A cap for the end of one stator tooth in a servo motor. It keeps the coil off the steel and in its place. Both ends of all twelve teeth need one: 480,000 a year.

The steel's end face is z = 0, the motor's axis is the origin and the tooth lies along x. The tooth is 6 mm wide, its tip runs from x = 22 to 23.1, and the yoke starts at x = 33. There is a 1.6 mm hole in the steel at x = 34.2. Nothing may reach inside 22 mm radius, where the rotor turns, or outside 35.6 mm.

The wire is 0.425 mm and heaps 5.2 mm above its seat at the yoke, falling to 2.6 mm at the tip. At one end of the motor, two 0.64 mm square pins at 34 mm radius, 4.5 degrees either side of the tooth, take the wire ends and are soldered. A circuit board lies there at z = 8.4, with 1 mm under it for the wrapped wire. Class F.

Soldering heat at the pins and class F call for PPS with 40 % glass. It is injection-moulded and parts at the face on the steel.

- A saddle 6 mm wide and 2 mm high covers the tooth. Its 0.8 mm edge radius keeps the wire from kinking.
- The wall at the yoke is 7.4 mm high, over a coil that reaches 2 + 5.2 = 7.2. The wall at the tip is 4.8 mm high, over 4.6. The coil therefore can't spill either way.
- The outer wall is 14 mm wide and thick enough for two square holes, 0.58 mm across and 3 mm deep, which grip the pins by 0.06 mm.
- A post on top, 1 mm high, holds the board at z = 8.4, clear of the wrapped wire.
- A 1.5 mm peg, 2 mm long, locates the cap in the steel.
- The pin holes are in every cap. They stay empty at the other end, and one mould serves both.

CAD program (CadQuery, mm):

```python
"""End insulator. The cap of the tooth on +x; z = 0 lies on the stack."""

import math
import cadquery as cq

STATOR_BORE = 44
TOOTH_WIDE = 6
TIP_BACK = 23.1
YOKE = 33
ALIGN_R = 34.2
INSULATOR_R, INSULATOR_WIDE, INSULATOR_HIGH, TIP_WALL_WIDE, TIP_WALL_HIGH = 35.4, 14, 7.4, 9, 4.8
SADDLE, SADDLE_R, WRAP_ROOM, ALIGN_PEG_D = 2, 0.8, 1, 1.5
PIN = 0.64
PIN_R = 34
PIN_SPREAD = 4.5
PIN_DEEP = 3
PIN_PRESS = 0.06


def tan(degrees):
    return math.tan(math.radians(degrees))


outline = (
    cq.Sketch()
    .push([(YOKE + INSULATOR_WIDE / 2, 0)])
    .rect(INSULATOR_WIDE, INSULATOR_WIDE)
    .reset()
    .vertices()
    .fillet(0.4)
)
rim = cq.Solid.makeCone(INSULATOR_R, INSULATOR_R - INSULATOR_HIGH * tan(0.6), INSULATOR_HIGH)
insulator = (
    cq.Workplane("XY")
    .placeSketch(outline)
    .extrude(INSULATOR_HIGH, taper=0.6)
    .intersect(cq.Workplane(obj=rim))
)

saddle = (
    cq.Workplane("XY", origin=(TIP_BACK - 0.5, 0, 0))
    .box(YOKE + 1 - TIP_BACK, TOOTH_WIDE, SADDLE, centered=(False, True, False))
    .edges("|X and >Z")
    .fillet(SADDLE_R)
)

tip_wall_thick = TIP_BACK - STATOR_BORE / 2 - 0.1
tip_wall = (
    cq.Workplane("XY")
    .center(TIP_BACK - tip_wall_thick / 2, 0)
    .rect(tip_wall_thick, TIP_WALL_WIDE)
    .extrude(TIP_WALL_HIGH, taper=0.6)
)

# the board rests on this, over the wrapped wire ends
board_rest = cq.Workplane("XY", origin=(ALIGN_R, 0, INSULATOR_HIGH)).circle(0.9).extrude(WRAP_ROOM)
align_peg = cq.Workplane("XY", origin=(ALIGN_R, 0, 0)).circle(ALIGN_PEG_D / 2).extrude(-2)

pin_holes = (
    cq.Workplane("XY", origin=(0, 0, INSULATOR_HIGH))
    .polarArray(PIN_R, -PIN_SPREAD, 2 * PIN_SPREAD, 2)
    .rect(PIN - PIN_PRESS, PIN - PIN_PRESS)
    .extrude(-PIN_DEEP)
)

result = (
    insulator
    .union(saddle)
    .union(tip_wall)
    .union(board_rest)
    .union(align_peg)
    .cut(pin_holes)
)
```
